Nineteen breaker cables and nineteen return cables leave a telecom power case straight upward, and this cover closes the front part of its top around them. Taking x from the front cover's outer face (negative rearwards) and y from the middle, the breaker cables rise at x -38 between y -203 and 207, the return lugs stand at x -97.5 out to y ±198, and two bought brush strips, 412 long with a 4 mm holder lip and 36 mm bristles, seal the opening. It lies on case flanges that run from y ±207 to ±221, cut back to ±212 between x -52 and -24 for the outer breaker cables, with M3 nuts at y ±212.5, x -14 and -114; the rear top cover starts at x -132, the front cover's back is at x -1.5, and the next unit in the rack is 2.3 mm above the flanges. An earth lead goes to an M6 stud welded under the cover at x -120, y -170, on the left as seen from the front. Indoor use, 2,000 a year.

The opening decides this part. Two brushes that meet in the middle need 2 x (4 + 36) = 80 mm, so the slot runs from x -104 to -24 and takes in both rows of cables. Its 424 mm length clears the outermost breaker cable.

That leaves strips only 27 and 22 mm wide behind and in front of the slot, which would bend under a hand. Both long edges are therefore turned down 8 mm. These stiffeners stop at y ±203, so they hang between the case flanges while the flat web rests on them.

Steel sheet 1.5 mm thick stays below the next unit, and countersunk M3 holes keep the screw heads flush. The screws' centres are 10 mm from the slot's long edges. Turret punching and a brake make it, with powder against rust and a masked earth point.

The model, in CadQuery:

```python
"""Cable cover."""

import cadquery as cq

HALF = 221  # middle to the outside of the walls
T_CASE = 1.5
HEAD = {3: 5.6}  # countersunk heads, undercut for thin sheet
CASE_FRONT = -T_CASE
FLANGE_W = 14
TOP_SPLIT, CABLE_LIP_H = -132, 8
CABLE_SLOT_X = (-104, -24)
CABLE_SLOT_Y = 212
TOP_SCREW_X, TOP_SCREW_Y = (-114, -14), 212.5
STIFFENER_Y = HALF - FLANGE_W - 4


def sunk_hole(thread, t):
    return round(max(thread + 0.5, HEAD[thread] - 1.4 * t), 1)


def channel(x0, x1, t, half, depth):
    """A web over the cases' top flanges, with two stiffeners that hang between them."""
    middle = (x0 + x1) / 2
    web = cq.Workplane("XY", origin=(middle, 0, 0)).box(
        x1 - x0 - 3 * t, 2 * half, t, centered=(True, True, False)
    )
    folded = (
        cq.Workplane("XY", origin=(middle, 0, -depth))
        .box(x1 - x0 + t, 2 * STIFFENER_Y, depth + t, centered=(True, True, False))
        .edges("|Y and >Z")
        .fillet(2 * t)
        .faces("<Z or <Y or >Y")
        .shell(-t)
    )
    return web.union(folded)


cover = channel(TOP_SPLIT + T_CASE, CASE_FRONT - T_CASE, T_CASE, HALF, CABLE_LIP_H)
cover = (
    cover.faces(">Z")
    .workplane(origin=(0, 0, T_CASE))
    .pushPoints([(x, y) for x in TOP_SCREW_X for y in (-TOP_SCREW_Y, TOP_SCREW_Y)])
    .cskHole(sunk_hole(3, T_CASE), HEAD[3], 90)
)

slot = cq.Workplane("XY", origin=(sum(CABLE_SLOT_X) / 2, 0, 0)).box(
    CABLE_SLOT_X[1] - CABLE_SLOT_X[0], 2 * CABLE_SLOT_Y, T_CASE, centered=(True, True, False)
)

result = cover.cut(slot)
```
